Nine thin wires fan out from a round cable into the back of a plug, and people will pull and bend them there. Design the sleeve that covers and supports that stretch.

The plug's back is 14.2 mm square with 0.6 corner radii. Latches stand out from two of its sides, starting 7 mm forward of the back, and must stay free to move. The cable's jacket is 6 mm across and ends 20 mm behind the plug's back. A 2.5 mm cable tie is available to hold the cable end. The sleeve slides along the cable and is pushed onto the plug by hand after the contacts are in. It should come off again for repair. Indoor use, 50,000 a year.

A soft part can hold itself on the plug, so I mould it in flexible PVC and need no clip. The mouth is square inside, 13.8 narrowing to 13.7 over the 4 mm that it laps onto the plug. It has to stretch by about 0.4 and so grips, and it stops 3 mm short of the latches.

From the mouth's edge back come a square box 14 long, a cone of 10 that gathers the wires, and a round neck of 12. The neck starts just where the jacket ends, so it lies on solid cable, and the tie squeezes it there. Walls are 1.6 round the box and 1.1 at the neck, where the sleeve should bend with the cable. The inside narrows steadily from mouth to neck, from 6.2 to 6 in the neck itself, so the core pulls out through the mouth.

The part in CadQuery (millimetres):

```python
"""Plug boot."""

import math
import cadquery as cq

DRAFT = 1  # on mouldings
CABLE_D = 6
PLUG_W = 14.2
PLUG_R = 0.6
BOOT_WALL, BOOT_BOX_L, BOOT_CONE_L, BOOT_NECK_L, BOOT_NECK_WALL = 1.6, 14, 10, 12, 1.1
BOOT_LAP, BOOT_GRIP = 4, 0.5  # stretched over the plug's back
QUARTERS = (0, 90, 180, 270)
SEAM = 300  # direction of the cone's seam, in one side of the box


def tan(degrees):
    return math.tan(math.radians(degrees))


def rounded_square(z, width, radius, seam_x=None):
    """Anticlockwise from the -y side, which is split at seam_x if that is given."""
    h = width / 2
    s = h - radius
    outline = (
        cq.Workplane("XY", origin=(0, 0, z))
        .moveTo(-s if seam_x is None else seam_x, -h)
        .lineTo(s, -h)
        .tangentArcPoint((h, -s), relative=False)
        .lineTo(h, s)
        .tangentArcPoint((s, h), relative=False)
        .lineTo(-s, h)
        .tangentArcPoint((-h, s), relative=False)
        .lineTo(-h, -s)
        .tangentArcPoint((-s, -h), relative=False)
    )
    if seam_x is not None:
        outline = outline.lineTo(seam_x, -h)
    return outline.wire().val()


def boot_body(wall, neck_wall):
    """From the mouth at z = 0 back to the neck's end; without walls it is the room inside."""
    cone, neck = -BOOT_BOX_L, -BOOT_BOX_L - BOOT_CONE_L
    mouth = PLUG_W - BOOT_GRIP + 2 * BOOT_LAP * tan(DRAFT) + 2 * wall
    throat_r = CABLE_D / 2 + neck_wall + BOOT_NECK_L * tan(DRAFT / 2)
    inset = BOOT_BOX_L * tan(DRAFT)
    back_w, back_r = mouth - 2 * inset, PLUG_R + wall - inset

    front = rounded_square(0, mouth, PLUG_R + wall)
    back = rounded_square(cone, back_w, back_r)
    box = cq.Solid.makeLoft([front, back], True)

    # an arc for each side and corner of the box, in line with its ends
    half_side = math.degrees(math.atan2(back_w / 2 - back_r, back_w / 2))
    ends = [SEAM - 360]
    for turn in QUARTERS:
        ends += [turn - 90 + half_side, turn - half_side]
    ends.append(SEAM)
    centre, up = cq.Vector(0, 0, neck), cq.Vector(0, 0, 1)
    throat = cq.Wire.assembleEdges(
        [cq.Edge.makeCircle(throat_r, centre, up, a, b) for a, b in zip(ends, ends[1:])]
    )
    seamed_back = rounded_square(cone, back_w, back_r, back_w / 2 * tan(SEAM - 270))
    funnel = cq.Solid.makeLoft([seamed_back, throat])

    tube = cq.Solid.makeCone(
        throat_r,
        throat_r - BOOT_NECK_L * tan(DRAFT / 2),
        BOOT_NECK_L,
        centre,
        cq.Vector(0, 0, -1),
    )
    return (
        cq.Workplane(obj=box)
        .union(cq.Workplane(obj=funnel))
        .union(cq.Workplane(obj=tube))
    )


boot = boot_body(BOOT_WALL, BOOT_NECK_WALL).cut(boot_body(0, 0))

result = boot
```
